We need the body tube of an electric rod cylinder, 1,500 a year. It joins the two end caps, carries 300 N of thrust and stops the piston from turning.

- **Caps:** each has a spigot 31.95 × 3 and four M6 bolts on a 32.5 square, tightened to 5 N m. The bolts reach 15 mm into the front end and 11.5 mm into the rear.
- **Piston:** 31.4 diameter. With its nut it is 63.5 long and travels 100 between buffers that stand 4.5 into each end.
- **Keys:** two plastic keys, above and below the axis, 7.9 wide, tops 17.9 from the axis, flanks touching up to 17.4. Torque 0.16 N m; twist 0.5° each way at most.
- **Position switches:** they clamp in slots with a 5.3 mouth and a space 6.5 × 4.5 behind 1 mm lips.

Brackets limit the outside to 50 square. Indoor use, greased inside.

Everything but the end threads runs the full length, so one extrusion in 6063-T6 gives bore, keyways, switch slots and bolt ports together. The ends are then faced and tapped, the keyways broached, the bore honed and the whole anodised.

Length follows from the travel: 63.5 + 100 + 2 × 4.5 = 172.5.

The bore is 32. The keyways are 8 wide and reach 18 from the axis, so the keys have 0.05 a side: 0.05 / 17.4 rad = 0.16° of twist.

The slots, two a side, lie only on the left and right faces. Their floors are 17.25 from the centre, so above or below they would break into the keyways. On the sides they leave 1.6 mm to the bore.

The outside is 45.5 square. Its 6.5 corner radius is concentric with the bolts and leaves 3.5 between each M6 thread and the corner. The ports are extruded at 4.6, under the tapping size, so that drilling trues them. Threads are 17 deep, past the longest bolt. Small vee grooves run along all four faces.

The model, in FreeCAD:

```python
"""Barrel."""

import math

import FreeCAD as App
import Part
from FreeCAD import Vector

STROKE = 100
PITCH = {2.5: 0.45, 3: 0.5, 4: 0.7, 5: 0.8, 6: 1}


def corners(x, y):
    return [(x, y), (-x, y), (-x, -y), (x, -y)]


BODY, BODY_R, BOLT_SQUARE = 45.5, 6.5, 32.5
BOLTS = corners(BOLT_SQUARE / 2, BOLT_SQUARE / 2)
LENGTH, REAR_L, FRONT_L = 122 + STROKE, 26.5, 23
FRONT_X = LENGTH - FRONT_L
BARREL_L = FRONT_X - REAR_L
SLOT_W, SLOT_AT = 5.3, 6.5
SLOT_DEEP, SLOT_ROOM, SLOT_LIP = 5.5, 6.5, 1  # T-slots for cylinder switches
VEE = [(BODY / 2, 11), (BODY / 2 - 1.5, 13.5), (BODY / 2, 14.5)]
BORE, KEYWAY_W, KEYWAY_R, PORT_D, PORT_TAP = 32, 8, 18, 4.6, 17


def holes(places, d, start, end):
    """Cylinders to cut, one at each place."""
    return [
        Part.makeCylinder(d / 2, abs(end - start), Vector(x, y, min(start, end)))
        for x, y in places
    ]


def tapped(places, d, face, depth):
    """Blind threads from a face; a negative depth runs toward -Z."""
    return holes(places, d, face, face + depth) + holes(
        places, d - PITCH[d], face, face + depth * (1 + 3 * PITCH[d] / abs(depth))
    )


def rounded_face(points):
    """Face within a polygon of (x, y, corner radius)."""
    places = [Vector(x, y, 0) for x, y, r in points]
    arcs = []
    for i, (x, y, r) in enumerate(points):
        p = places[i]
        back = (places[i - 1] - p).normalize()
        ahead = (places[(i + 1) % len(places)] - p).normalize()
        half = back.getAngle(ahead) / 2
        middle = (back + ahead).normalize()
        arcs.append((
            p + back * (r / math.tan(half)),
            p + middle * (r / math.sin(half) - r),
            p + ahead * (r / math.tan(half)),
        ))
    edges = []
    for i, arc in enumerate(arcs):
        edges.append(Part.Arc(*arc).toShape())
        edges.append(Part.LineSegment(arc[2], arcs[(i + 1) % len(arcs)][0]).toShape())
    return Part.Face(Part.Wire(edges))


def barrel_section():
    side, lip, floor = BODY / 2, BODY / 2 - SLOT_LIP, BODY / 2 - SLOT_DEEP
    slot = [
        (side, SLOT_AT - SLOT_W / 2),
        (lip, SLOT_AT - SLOT_W / 2),
        (lip, SLOT_AT - SLOT_ROOM / 2),
        (floor, SLOT_AT - SLOT_ROOM / 2),
        (floor, SLOT_AT + SLOT_ROOM / 2),
        (lip, SLOT_AT + SLOT_ROOM / 2),
        (lip, SLOT_AT + SLOT_W / 2),
        (side, SLOT_AT + SLOT_W / 2),
    ]
    # one quarter, from the +X side round to the +Y side
    quarter = [(x, y, 0.25) for x, y in slot + VEE]
    quarter.append((side, side, BODY_R))
    quarter += [(y, x, 0.25) for x, y in VEE[::-1]]
    return rounded_face(
        quarter
        + [(-x, y, r) for x, y, r in quarter[::-1]]
        + [(-x, -y, r) for x, y, r in quarter]
        + [(x, -y, r) for x, y, r in quarter[::-1]]
    )


part = barrel_section().extrude(Vector(0, 0, BARREL_L))

# the bore's seam is turned to +Y, where the keyway removes it
bore = Part.makeCylinder(BORE / 2, BARREL_L).rotated(Vector(0, 0, 0), Vector(0, 0, 1), 90)
keyway = rounded_face(
    [(x, y, 0.4) for x, y in corners(KEYWAY_W / 2, KEYWAY_R)]
).extrude(Vector(0, 0, BARREL_L))

tools = [bore, keyway] + holes(BOLTS, PORT_D, 0, BARREL_L)
for end, way in (0, 1), (BARREL_L, -1):
    tools += tapped(BOLTS, 6, end, way * PORT_TAP)
for tool in tools:
    part = part.cut(tool)

result = part
Part.show(result)
```
